- Pushes a floating bumper forward again after each touch, and helps to keep it square.
- Datum: a point on the flat, upright wall face on the chassis that backs the spring, midway across its 16 mm of width and 2.7 mm below its top edge.
- The bumper's inner wall is an arc of 170 mm radius. At rest it is 10.5 mm ahead of the datum in the middle, and 5.5 mm ahead at 41 mm to each side.
- The bumper moves 3.5 mm back and 2 mm to each side, many times in every run.
- A screw boss for a 2.2 mm screw has its top 7.5 mm above the datum and its axis 5.7 mm behind it.
- Two coil springs already push with 0.5 N each. This spring should add about 1 N at full travel, and next to nothing at rest.
- Dry and dusty. 50,000 needed yearly.

One strip with two arms pushes at two places 82 mm apart, so it resists the bumper turning askew. Hard 301 stainless strip, 0.3 mm thick, needs no plating. It is blanked and then bent.

Each arm is 6 mm wide and 32.3 mm long, and leans forward by 9 degrees. That puts its tip 0.1 mm short of the resting bumper. Only the tab is screwed down, so the arms are not built in at their roots: they tip over the wall's edges, 8 mm from the middle and 33.1 mm from the tips, and the middle bows forward off the wall. The rate of each is then 3 x 190,000 x 0.0135 / (33.1² x (33.1 + 3 x 8)) = 0.123 N/mm, so both arms give 0.8 N at 3.4 mm of deflection. The screwed tab holds the middle back in part. Were the middle held fast on the wall, the rate would be 3 x 190,000 x 0.0135 / (33.1² x (33.1 + 0.75 x 8)) = 0.180 N/mm, and both arms would give 1.2 N. The push lies between the two, at about the 1 N that it should add.

Strip of 0.25 mm would be too weak: its rate is 0.123 x (0.25 / 0.3)³ = 0.071 N/mm an arm, so both arms would give only about 0.5 N before the tab's help. At 0.3 mm the bending stress stays below that of built-in arms, 3 x 190,000 x 0.3 x 3.4 / (2 x 32.3²) = 280 MPa, low for hard spring strip and for repeated touches.

An 8 mm tab rises from the middle and folds back over the boss, with a 2.6 mm hole for the screw. The screw goes in from above, clear of the bumper.

The model, in FreeCAD:

```python
"""Leaf spring. Origin in the middle of its rear face."""

import math
import FreeCAD as App
import Part
from FreeCAD import Vector

LEAF_T, LEAF_W, LEAF_BEND_R, LEAF_ANGLE, LEAF_ROOT, LEAF_ARM = 0.3, 6.0, 1.2, 9.0, 9.0, 32.3
LEAF_TAB_W, LEAF_LAND = 8.0, 3.0
LEAF_Y, LEAF_Z, LEAF_SEAT_Z, LEAF_SCREW_Y = -159.3, 27.5, 35.0, -153.6
SMALL = 2.2
CLEAR = {SMALL: 2.6}


def sin(angle):
    return math.sin(math.radians(angle))


def cos(angle):
    return math.cos(math.radians(angle))


def line(start, end):
    return Part.LineSegment(start, end).toShape()


def arc(start, middle, end):
    return Part.Arc(start, middle, end).toShape()


r, t, a = LEAF_BEND_R, LEAF_T, LEAF_ANGLE
foot, shelf = LEAF_W / 2, LEAF_SEAT_Z - LEAF_Z


def bend(radius, angle):
    return Vector(LEAF_ROOT + radius * sin(angle), -t - r + radius * cos(angle), -foot)


def tip(radius):
    return bend(radius, a) + Vector(LEAF_ARM * cos(a), -LEAF_ARM * sin(a), 0)


# One arm, from the middle to its tip
profile = Part.Wire([
    line(Vector(0, -t, -foot), bend(r, 0)),
    arc(bend(r, 0), bend(r, a / 2), bend(r, a)),
    line(bend(r, a), tip(r)),
    line(tip(r), tip(r + t)),
    line(tip(r + t), bend(r + t, a)),
    arc(bend(r + t, a), bend(r + t, a / 2), bend(r + t, 0)),
    line(bend(r + t, 0), Vector(0, 0, -foot)),
    line(Vector(0, 0, -foot), Vector(0, -t, -foot)),
])
arm = Part.Face(profile).extrude(Vector(0, 0, LEAF_W))
other_arm = arm.mirror(Vector(0, 0, 0), Vector(1, 0, 0))

# The tab, bent forward to the screw
reach = LEAF_SCREW_Y - LEAF_Y + LEAF_LAND
x = -LEAF_TAB_W / 2
profile = Part.Wire([
    line(Vector(x, -t, 0), Vector(x, 0, 0)),
    line(Vector(x, 0, 0), Vector(x, 0, shelf - r)),
    arc(Vector(x, 0, shelf - r),
        Vector(x, r - r * cos(45), shelf - r + r * sin(45)),
        Vector(x, r, shelf)),
    line(Vector(x, r, shelf), Vector(x, reach, shelf)),
    line(Vector(x, reach, shelf), Vector(x, reach, shelf + t)),
    line(Vector(x, reach, shelf + t), Vector(x, r, shelf + t)),
    arc(Vector(x, r, shelf + t),
        Vector(x, r - (r + t) * cos(45), shelf - r + (r + t) * sin(45)),
        Vector(x, -t, shelf - r)),
    line(Vector(x, -t, shelf - r), Vector(x, -t, 0)),
])
tab = Part.Face(profile).extrude(Vector(LEAF_TAB_W, 0, 0))

leaf = arm.multiFuse([other_arm, tab]).removeSplitter()
hole = Part.makeCylinder(CLEAR[SMALL] / 2, 2, Vector(0, LEAF_SCREW_Y - LEAF_Y, shelf - 1))
leaf = leaf.cut(hole)

result = leaf
Part.show(result)
```
